The lower half of a toy drone's slide-in battery case. Datum: underside z 0, front stop y 0, y aft; millimetres. 100,000 a year.

- Drone: rails 33.5 apart at the mouth, closing in to 32.96 over the front 9 mm, up to z 2.9; floor 0.1 below, 0.95 thick, with a latch window x ±4.4, y 69.2 to 73.9. Its tail ends at y 76. Thumb release, no tool.
- Lid: meets at z 9.55 and is welded on; a tab on it limits the latch's lift.
- Cell: 30 wide, 9 high, y 7 to 61.6, on 0.5 tape. Keep the latch away from it.
- Power socket: 11 wide, y 1.35 to 5.5, z 3.55 to 9.55, with a nose 9 wide reaching y 0. Blades push it aft.
- Charger board: 30 × 11, centre y 72.5, underside z 6.05, 1.4 screws at x −12.4 and 8.1; USB socket faces +x.

The case needs a spring latch without an extra piece, so the tray is moulded in ABS and the latch is part of its floor.

The latch is a tongue 11 mm wide, 1.25 thick and 19.5 long between two slots. It runs out past the tail as a ridged thumb pad. Its barb is 8 mm wide and 0.85 deep, with a sloped front that rides over the drone's floor and a square back that holds in the window. A 1.2 mm partition at y 61.8 to 63 keeps the moving tongue away from the cell.

The tray is 33 mm wide at the rim and has a chamfered nose. Its draft narrows it to under 32.9 mm between the rails, which leaves 0.35 mm a side at the mouth and 0.08 mm a side at the front. Walls are 0.95 mm, the ends 1.2.

One rib supports the socket, and a taller one behind it takes the push of the blades. Two bosses carry the charger. The openings for socket, USB and latch are notches from the rim, so the mould needs no slide.

The model, in CadQuery:

```python
"""Battery tray, in the drone's coordinates: the brief's datum (underside z 0, front stop y 0) lies at z 24.45, y -10.5."""

import math
import cadquery as cq

WALL = 0.95
BOX_WALL = 1.2
RIB_DRAFT, SHUT_DRAFT = 0.6, 3
SMALL_PILOT = 1.1
SMALL_BOSS = 3.0
THIN_BOARD = 0.8
CASE_HALF = 16.5
CASE_FRONT = -10.5
CASE_REAR = 69.5
CASE_BOTTOM = 24.45
CASE_SPLIT = 34
CASE_NOSE = 0.8
LATCH_HALF = 5.5
LATCH_THICK = 1.25
LATCH_Y = (52.5, 72)
BARB, BARB_HALF, BARB_Y, PAD_RIDGES, PAD_DEPTH = 0.85, 4, 63.2, (66.6, 68.8, 71), 2
PLUG_HALF = 5.5
PLUG_Z = 28
CHARGER_Y = 62
CHARGER_Z = 30.5
CHARGER_SCREWS = (-12.4, 8.1)


def lean(height, draft):
    return abs(height) * math.tan(math.radians(draft))


def both(half):
    """An outline from its half at +x."""
    return [*half, *[(-x, y) for x, y in half[::-1] if x]]


def rect(x0, x1, y0, y1):
    return [(x0, y0), (x1, y0), (x1, y1), (x0, y1)]


def inset(outline, by):
    """The outline with each side moved inward."""
    turn = math.copysign(1, sum(a[0] * b[1] - a[1] * b[0] for a, b in zip(outline, [*outline[1:], outline[0]])))
    moved = []
    for a, b, c in zip([outline[-1], *outline], outline, [*outline[1:], outline[0]]):
        u = (cq.Vector(*b) - cq.Vector(*a)).normalized()
        v = (cq.Vector(*c) - cq.Vector(*b)).normalized()
        step = (u + v) * (turn * by / (1 + u.dot(v)))
        moved.append((b[0] - step.y, b[1] + step.x))
    return moved


def slab(outline, z0, z1, draft=RIB_DRAFT):
    """A prism that narrows from z0 to z1."""
    rings = [
        cq.Wire.makePolygon([cq.Vector(x, y, z) for x, y in inset(outline, by)], close=True)
        for z, by in ((z0, 0), (z1, lean(z1 - z0, draft)))
    ]
    return cq.Workplane(obj=cq.Solid.makeLoft(rings, True))


def boss(at, z0, z1, d, draft=RIB_DRAFT):
    """A round boss that widens from z0 down to z1."""
    height = z0 - z1
    return cq.Workplane(obj=cq.Solid.makeCone(
        d / 2, d / 2 + lean(height, draft), height, cq.Vector(*at, z0), cq.Vector(0, 0, -1)
    ))


def case_plan(wall=0):
    """The case's outline, or with wall its room; the end walls are the thicker ones."""
    extra = wall / WALL * (BOX_WALL - WALL)
    front, rear = CASE_FRONT + extra, CASE_REAR - extra
    return inset(both([(CASE_HALF - 1.5, front), (CASE_HALF, front + 1.5), (CASE_HALF, rear - 1), (CASE_HALF - 1, rear)]), wall)


def case_half():
    """The tray's shell, from the split to the bottom."""
    return (
        slab(case_plan(), CASE_SPLIT, CASE_BOTTOM)
        .cut(slab(case_plan(WALL), CASE_SPLIT, CASE_BOTTOM + WALL))
        .faces("<Z").edges("<Y").chamfer(CASE_NOSE)
    )


def latch_notch():
    """The opening in the rear wall that the latch runs out by."""
    half = LATCH_HALF + 1
    return slab(rect(-half, half, CASE_REAR - BOX_WALL - 0.3, LATCH_Y[1] + 2), CASE_BOTTOM, CASE_SPLIT + 1, -SHUT_DRAFT)


def tray_notches():
    """Openings of the power socket, the micro-USB socket and the latch."""
    return [
        slab(rect(-PLUG_HALF + 0.95, PLUG_HALF - 0.95, CASE_FRONT - 1, CASE_FRONT + 2), PLUG_Z, CASE_SPLIT + 1, -SHUT_DRAFT),
        slab(rect(CASE_HALF - 1.5, CASE_HALF + 1, CHARGER_Y - 4.2, CHARGER_Y + 4.2), CHARGER_Z + THIN_BOARD - 0.3, CASE_SPLIT + 1, -SHUT_DRAFT),
        latch_notch(),
    ]


def partition(z0, z1):
    """The wall between the cell, and the charger and latch."""
    half = CASE_HALF - WALL / 2 - 0.1
    return slab(rect(-half, half, LATCH_Y[0] - BOX_WALL, LATCH_Y[0]), z0, z1)


def make_battery_tray():
    floor, (root, tip), back = CASE_BOTTOM + WALL, LATCH_Y, CASE_BOTTOM + LATCH_THICK
    screws = [(x, CHARGER_Y) for x in CHARGER_SCREWS]

    tray = case_half().union(partition(floor - 0.2, CASE_SPLIT))
    for at in screws:
        tray = tray.union(boss(at, CHARGER_Z, floor - 0.2, SMALL_BOSS))
    tray = (
        tray.copyWorkplane(cq.Workplane("XY", origin=(0, 0, CHARGER_Z)))
        .pushPoints(screws)
        .hole(SMALL_PILOT, CHARGER_Z - floor - 0.3)
    )

    # latch: a tongue between two round-ended slots, which runs out at the rear as a ridged pad for the thumb
    for notch in tray_notches():
        tray = tray.cut(notch)
    slots = (
        cq.Workplane("XY", origin=(0, 0, CASE_BOTTOM))
        .pushPoints([(way * (LATCH_HALF + 0.5), (root + tip) / 2) for way in (-1, 1)])
        .slot2D(tip - root, 1, 90)
        .extrude(WALL)
    )
    tongue = (
        cq.Workplane("XY", origin=(0, root - 0.5, CASE_BOTTOM))
        .box(2 * LATCH_HALF, tip - root + 0.5, LATCH_THICK, centered=(True, False, False))
        .edges("|Z and >Y").fillet(0.8)
    )
    # barb: a lead-in of 18 degrees, a land and a square back
    barb = (
        cq.Workplane("YZ")
        .polyline([
            (BARB_Y - 4, back),
            (BARB_Y - 4, CASE_BOTTOM),
            (BARB_Y - 1.4, CASE_BOTTOM - BARB),
            (BARB_Y, CASE_BOTTOM - BARB),
            (BARB_Y, back),
        ])
        .close()
        .extrude(BARB_HALF, both=True)
    )
    tray = tray.cut(slots).union(tongue).union(barb)
    for y in PAD_RIDGES:
        tray = tray.union(slab(rect(1 - LATCH_HALF, LATCH_HALF - 1, y - 0.6, y + 0.6), CASE_BOTTOM, CASE_BOTTOM - PAD_DEPTH, 2))

    tray = tray.union(slab(rect(-PLUG_HALF, PLUG_HALF, CASE_FRONT + 3.3, CASE_FRONT + 4.5), floor - 0.2, PLUG_Z))  # rest of the socket
    tray = tray.union(slab(rect(-PLUG_HALF, PLUG_HALF, CASE_FRONT + 5.55, CASE_FRONT + 6.7), floor - 0.2, PLUG_Z + 2))  # takes the plugging force
    return tray


result = make_battery_tray()
```
